Six sockets of a 16 A, 500 V connector sit in this part on an 8 mm grid, two rows of three, each with a 6 mm terminal and a side screw at the back, shut in by a retainer that snaps on from behind. Measured from the housing's face, it stands on two earth plates 2 mm thick, clamped by M3 screws on 44 × 27 mm, with 2.5 mm holes at ±16.5, ±9.5 mm and upright blades to back at ±14.5 mm; it enters a 24.5 × 16.5 mm shroud (36.5 mm over its middle 8.5 mm), floor 18 mm up, with grooves 2.9 × 1.5 mm at ±8 mm on one side and 0 on the other, and turrets (4.7 mm outside, 2.6 inside, 2.8 high) round 2.5 mm pins. Mated poles need 8 mm of creepage at up to 100 °C; 100,000 are made a year.

On a flat face, 2.5 mm pins on an 8 mm grid are only 5.5 mm apart. So each pole has a well, 5.4 mm wide and 2.8 mm deep, that takes the turret. The faces stay 0.8 mm apart, and over the turrets' rounded edges the shortest path becomes 2 × 2.93 + 2.6 = 8.5 mm.

The part is injection moulded in flame-retardant polycarbonate, which insulates and stays stiff at 100 °C. Three ribs, 2.4 mm wide, fit the shroud's grooves one way round only.

The deck is notched at its corners, so the M3 screws clamp metal and no plastic can creep under them. Four studs pass through the earth plates and are heat-staked.

Diagonally between two 4.8 mm bores there would be 11.3 − 4.8 = 6.5 mm of solid plastic; 3 mm cores leave walls of about 1.8 mm, or 1.3 mm beside the wells. Each end of the block backs its earth blade with two ribs, and through the gap between them the tool reaches the retainer's barb without a slide.

The model, in build123d:

```python
"""Female insert."""

from math import radians, tan
from build123d import *

FIXING = (44, 27)
FEMALE_Z, MALE_Z = 16, 38  # the faces that the inserts are screwed to
PITCH, COLUMNS, ROWS, DRAFT = 8, 3, 2, 0.5
DECK, DECK_T, DECK_NOTCH = (50, 33.6, 1), 2, 3.5  # lies on the earth plates and closes the housing
BACK, BACK_Z, CELL = (25.6, 17.6, 1.5), -13, 6.5  # terminal block with a square cell for each contact
PORT_D, PORT_OUTSIDE, PORT_Y = 6, 8.8, 15.5  # screw ports
BLOCK, BORE_D, ENTRY_D, ENTRY_T, CORING_D = (24, 16, 2), 4.8, 2.9, 1, 3  # socket block
KEYS, KEY = [(-PITCH, 1), (PITCH, 1), (0, -1)], (2.4, 1.5)  # place and side of the polarising ribs
LEAD_IN = 0.7
EARTH_POCKET = (36, 8, 1)
FACE_GAP = 0.8
TURRET_H = 2.8
WELL_D = 5.4
BARB_Z, BARB_H, BARB_W, BARB_L = -4, 0.6, 4, 2.5
STUD_AT, STUD_D, STUD_HEAD_D, STUD_HEAD_H = (16.5, 9.5), 2.4, 4, 1  # heat-staked over the brackets
FIT = 0.1
CLAMP_Z = -6
LEAF_T = 0.3
BRACKET_T = 1.5
STRIP_T = 0.5
TONGUE_W = 7
BLADE_X = 14.5
SEAT_Z = BRACKET_T + STRIP_T
DECK_Z = SEAT_Z + DECK_T
MATING_H = MALE_Z - FEMALE_Z - 2 * DECK_Z - FACE_GAP
UP = (Align.CENTER, Align.CENTER, Align.MIN)
DOWN = (Align.CENTER, Align.CENTER, Align.MAX)
POLES = [((column - (COLUMNS - 1) / 2) * PITCH, side * PITCH / 2) for side in (1, -1) for column in range(COLUMNS)]
CELLS = GridLocations(PITCH, PITCH + LEAF_T, COLUMNS, ROWS).local_locations


def outline(*corners):
    """A face through corners (x, y) or (x, y, radius)."""
    with BuildSketch() as face:
        Polygon(*[c[:2] for c in corners], align=None)
        for x, y, radius in (c for c in corners if len(c) == 3):
            fillet(face.vertices().sort_by_distance((x, y, 0))[0], radius)
    return face.sketch if face.face().normal_at().Z > 0 else Sketch([-face.face()])


def turned(*corners):
    """A solid of revolution about z through corners (r, z) or (r, z, radius)."""
    with BuildPart() as body:
        with BuildSketch(Plane.XZ):
            add(outline(*corners))
        revolve(axis=Axis.Z)
    return body.part


def cells():
    """The six cells that take the terminals from the back."""
    with BuildPart() as room:
        with BuildSketch(Plane.XY.offset(SEAT_Z)):
            with Locations(CELLS):
                RectangleRounded(CELL, CELL, 0.5)
        extrude(amount=BACK_Z - SEAT_Z, taper=-DRAFT)
    return room.part


def deck(slot_x):
    """Plan of the deck: notched for the fixing screws, slotted for the earth tongues, and open over the barbs."""
    with BuildSketch() as plan:
        RectangleRounded(*DECK)
        with GridLocations(FIXING[0] + 2 * DECK_NOTCH, FIXING[1] + 2 * DECK_NOTCH, 2, 2):
            RectangleRounded(4 * DECK_NOTCH, 4 * DECK_NOTCH, DECK_NOTCH, mode=Mode.SUBTRACT)
        for start, width in ((BACK[0] / 2, BARB_W + 2 * FIT), (slot_x, TONGUE_W + 4 * FIT)):
            with GridLocations(start + EARTH_POCKET[0] / 2, 0, 2, 1):
                Rectangle(EARTH_POCKET[0] / 2 - start, width, mode=Mode.SUBTRACT)
    return plan.sketch


def insert_back(slot_x, bore_d, staked):
    """What both inserts share: deck, terminal block, screw ports, barbs for the retainer and studs for the brackets."""
    end, z = BACK[0] / 2, SEAT_Z + CLAMP_Z
    ports = [Plane((x, 0, z), z_dir=(0, y, 0)) for x, y in POLES]
    studs = GridLocations(2 * STUD_AT[0], 2 * STUD_AT[1], 2, 2).local_locations
    with BuildPart() as back:
        with BuildSketch(Plane.XY.offset(SEAT_Z)):
            add(deck(slot_x))
        extrude(amount=DECK_T)
        with BuildSketch(Plane.XY.offset(SEAT_Z)):
            RectangleRounded(*BACK)
        extrude(amount=BACK_Z - SEAT_Z, taper=DRAFT)
        with BuildSketch(*[port.offset(PITCH - 0.5) for port in ports]):
            Circle(PORT_OUTSIDE / 2)
        extrude(amount=PORT_Y - PITCH + 0.5, taper=DRAFT)
        with Locations(ports):
            add(turned((0, PITCH / 2), (PORT_D / 2, PITCH / 2), (PORT_D / 2 + FIT, PORT_Y), (0, PORT_Y)), mode=Mode.SUBTRACT)
        with BuildSketch(Plane.XZ):
            Polygon((0, BARB_Z - BARB_L), (end - 0.2, BARB_Z - BARB_L), (end + BARB_H, BARB_Z - 0.5), (end + BARB_H, BARB_Z), (0, BARB_Z), align=None)
            mirror(about=Plane.YZ)
        extrude(amount=BARB_W / 2, both=True)
        add(cells(), mode=Mode.SUBTRACT)
        with Locations((0, 0, SEAT_Z)), Locations(POLES):
            Cylinder(bore_d / 2, DECK_T, align=UP, mode=Mode.SUBTRACT)
        with BuildSketch(Plane.XY.offset(SEAT_Z)), Locations(studs):
            Circle(STUD_D / 2)
        extrude(amount=-SEAT_Z - (0 if staked else STUD_HEAD_H * (STUD_HEAD_D / STUD_D) ** 2), taper=DRAFT)
        if staked:
            with Locations(studs):
                Cylinder(STUD_HEAD_D / 2, STUD_HEAD_H, align=DOWN)
    return back.part


def keyed_block(grow, taper, lead, ends, hand=1):
    """The socket block with its polarising ribs, its earth ends and its lead-in; grown, it gives the faces of the shroud."""
    plans = [((0, 0), *BLOCK), ((0, 0), *ends), *(((x, hand * side * BLOCK[1] / 2), KEY[0], 2 * KEY[1], 1) for x, side in KEYS)]
    rise = MATING_H - abs(lead)
    upper = grow - rise * tan(radians(taper))
    with BuildPart() as block:
        for at, length, width, radius in plans:
            for z, more in {0: grow, rise: upper, MATING_H: upper - lead}.items():
                with BuildSketch(Plane.XY.offset(DECK_Z + z)), Locations(at):
                    RectangleRounded(length + 2 * more, width + 2 * more, radius + more)
            loft(ruled=True)
    return block.part


staked = True

top = DECK_Z + MATING_H
floor, r = top - TURRET_H, ENTRY_D / 2
with BuildPart() as insert:
    add(keyed_block(0, DRAFT, LEAD_IN, (2 * BLADE_X, *EARTH_POCKET[1:])))
    with Locations(POLES):
        add(turned((0, DECK_Z), (BORE_D / 2, DECK_Z), (BORE_D / 2 - 0.15, floor - ENTRY_T), (r, floor - ENTRY_T), (r, floor - 0.5), (r + 0.5, floor),
                   (WELL_D / 2 - 0.03, floor), (WELL_D / 2, top), (0, top)), mode=Mode.SUBTRACT)
    with BuildSketch(Plane.XY.offset(DECK_Z)):
        with GridLocations(PITCH, PITCH, COLUMNS + 1, ROWS + 1):  # cored between the bores, fluted at the sides
            Circle(CORING_D / 2)
        with GridLocations(BLOCK[0] + BARB_W, 0, 2, 1):  # parts each end into two ribs
            RectangleRounded(BARB_W + 1, BARB_W + 2 * FIT, 0.8)
    extrude(amount=MATING_H, taper=-DRAFT, mode=Mode.SUBTRACT)
    add(insert_back(BLADE_X, BORE_D, staked))

result = insert.part
```
